- Purpose: centres a brush roller's tube on what carries it, and passes the torque. One at each end of the roller, 2,000 a year.
- Datum: the axis of the cross holes; plus is toward the roller's middle.
- Tube: 60 mm outside, 57 mm bore, one 6.6 mm hole in one wall.
- At one end it sits on a steel joint hub, 32 mm across, which ends at +8 and has a 6.6 mm cross hole.
- At the other end it sits on a plastic bush of 32.18 mm, pressed in, with a shoulder at +8 and a 27.8 mm tail reaching +20. The bush also has a 6.6 mm cross hole.
- Torque: 6 N m at peak, in both directions.
- Some damp and dust get in.

Both carriers end at the same place, so one plug suits both: a 32.1 mm bore with a step at +8, then a 28 mm bore that lets the bush's tail through. The step sets the depth.

The outside is 56.7 mm, which slides into the tube with 0.3 mm of play. The length is 24 mm, from 8 mm before the cross hole to 16 mm beyond it.

One M6 screw crosses everything. The near side of the plug has a 6.6 mm clearance hole and the far side is tapped, so no nut is needed inside the tube. At 6 N m the screw pushes on the tube's wall with about 205 N.

It is turned from 6061-T6 bar, then cross-drilled in a jig.

CAD program (CadQuery, mm):

```python
"""Core plug. The axis of its cross holes, the brief's datum, lies at z = 69; +z points toward the roller's middle."""

import cadquery as cq

EDGE_BREAK = 0.5
CLEAR = {3: 3.4, 4: 4.5, 5: 5.5, 6: 6.6, 8: 9}
STUB_NECK = 9
JOINT_D = 32
YOKE_L = 34
YOKE_HOLE = 26
JOINT_Z = STUB_NECK + YOKE_L
YOKE_END, PLUG_SCREW_Z = JOINT_Z + YOKE_L, JOINT_Z + YOKE_HOLE
PLUG_FROM, PLUG_TO, PLUG_PLAY, PLUG_LIP = PLUG_SCREW_Z - 8, YOKE_END + 8, 0.1, 28
CORE_D = 60
CORE_WALL = 1.5
CORE_PLAY = 0.3


def drill(d, depth):
    return cq.Workplane("YZ", origin=(CORE_D / 2, 0, PLUG_SCREW_Z)).circle(d / 2).extrude(-depth)


def plug_profile():
    """The core plug's outside and its bore, each from the joint inward."""
    c, body, seat = EDGE_BREAK, (CORE_D - 2 * CORE_WALL - CORE_PLAY) / 2, (JOINT_D + PLUG_PLAY) / 2
    outside = [(body - 2 * c, PLUG_FROM), (body, PLUG_FROM + 2 * c), (body, PLUG_TO - 2 * c), (body - 2 * c, PLUG_TO)]
    return outside, [(seat + c, PLUG_FROM), (seat, PLUG_FROM + c), (seat, YOKE_END), (PLUG_LIP / 2, YOKE_END), (PLUG_LIP / 2, PLUG_TO)]


outside, bore = plug_profile()
plug = (
    cq.Workplane("XZ")
    .polyline(outside + bore[::-1])
    .close()
    .revolve(360, (0, 0, 0), (0, 1, 0))
    .cut(drill(CLEAR[6], CORE_D / 2))
    .cut(drill(6, CORE_D))
)

result = plug
```
